What it does: a level deck in a drone's pod that carries a floating camera and three electronic units.

Lengths run forward from the front face of the rear bulkhead.
- Front bulkhead at 245.5 mm. Both bulkheads are 3 mm thick and have two slots, 10.4 x 2.4 mm, 22 mm off the centreline.
- Camera, 46 mm square and 270 g, centred at 188.5 mm. It hangs down through the deck and must float freely. It is lowered in from above.
- Four rubber dampers with 5 mm necks, for a 2 mm sheet, at 164.5 and 212.5 mm, 32 mm off the centreline.
- Three units, 24 x 44 mm, taped underneath at 66.5 mm, on the centreline and 27 mm either side.
- Foam ledges below, 44 mm long, centred at 63.5 and 188.5 mm, from 40 mm outward.
- Pod wall 47 mm off the centreline.
- Leads cross the deck in several places.
- Load: 12 N from the camera and its mount at 4 g. Yearly need 500.

The dampers' necks ask for a 2 mm sheet, and with foam ledges under both edges that is stiff enough for 12 N. Plywood gives it at low mass; it is laser-cut and varnished. Two tabs at each end lock it into the bulkheads.

The edges stand 43 mm out at the rear and 45 mm in front, so they rest on the ledges and stay clear of the wall. The camera's opening is 51 mm square, which leaves 2.5 mm all round for it to swing. The damper holes lie 4 mm outside that opening, close to the ledges, so the camera's weight takes a short way into the pod.

Three wide windows save weight and pass leads: 72 x 30 mm at the rear, 76 x 60 mm behind the camera and 72 x 20 mm ahead of it. Between the first two the deck stays solid for 59 mm, enough to tape on the three 44 mm units side by side.

CAD program (CadQuery, mm):

```python
"""Avionics tray.

y runs forward from a line 8.5 ahead of the rear bulkhead's front face, so add 8.5 to get the brief's lengths; z runs up from the deck's underside.
SPAR_BULKHEAD is the rear bulkhead, MIDDLE_BULKHEAD the front one.
"""

import cadquery as cq

PLY, THIN_PLY = 3, 2
SLEEVE_D = 17
MIDDLE_BULKHEAD_Y = 237
SPAR_BULKHEAD_Y = -SLEEVE_D / 2 - PLY
TAB_W = 10
CAMERA_Y = 180
CAMERA_W = 46
DAMPERS = [(x, CAMERA_Y + y) for x in (-32, 32) for y in (-24, 24)]
DAMPER_NECK = 5

AVIONICS_TABS = (-22, 22)


def windows(*rows):
    """Lightening holes and cable ways: x, y, width, height."""
    holes = cq.Workplane("XY")
    for x, y, width, height in rows:
        holes = holes.union(
            cq.Workplane("XY")
            .center(x, y)
            .rect(width, height)
            .extrude(PLY)
            .edges("|Z")
            .fillet(min(width, height, 16) / 2 - 0.5)
        )
    return holes


def tray(side, tabs):
    """A tray between two bulkheads, from the points of its right edge, with two tabs at each end."""
    rear, front = side[0][1] - PLY, side[-1][1] + PLY
    deck = (
        cq.Workplane("XY")
        .polyline([*side, *[(-x, y) for x, y in side[::-1]]])
        .close()
        .extrude(THIN_PLY)
    )
    strips = (
        cq.Workplane("XY")
        .pushPoints([(x, (rear + front) / 2) for x in tabs])
        .rect(TAB_W, front - rear)
        .extrude(THIN_PLY)
    )
    return deck.union(strips)


camera_opening = (
    cq.Workplane("XY")
    .center(0, CAMERA_Y)
    .rect(CAMERA_W + 5, CAMERA_W + 5)
    .extrude(THIN_PLY)
)
damper_holes = (
    cq.Workplane("XY").pushPoints(DAMPERS).circle(DAMPER_NECK / 2).extrude(THIN_PLY)
)

result = (
    tray([(43, SPAR_BULKHEAD_Y + PLY), (45, MIDDLE_BULKHEAD_Y)], AVIONICS_TABS)
    .cut(camera_opening)
    .cut(windows((0, 13, 72, 30), (0, 117, 76, 60), (0, 222, 72, 20)))
    .cut(damper_holes)
)
```
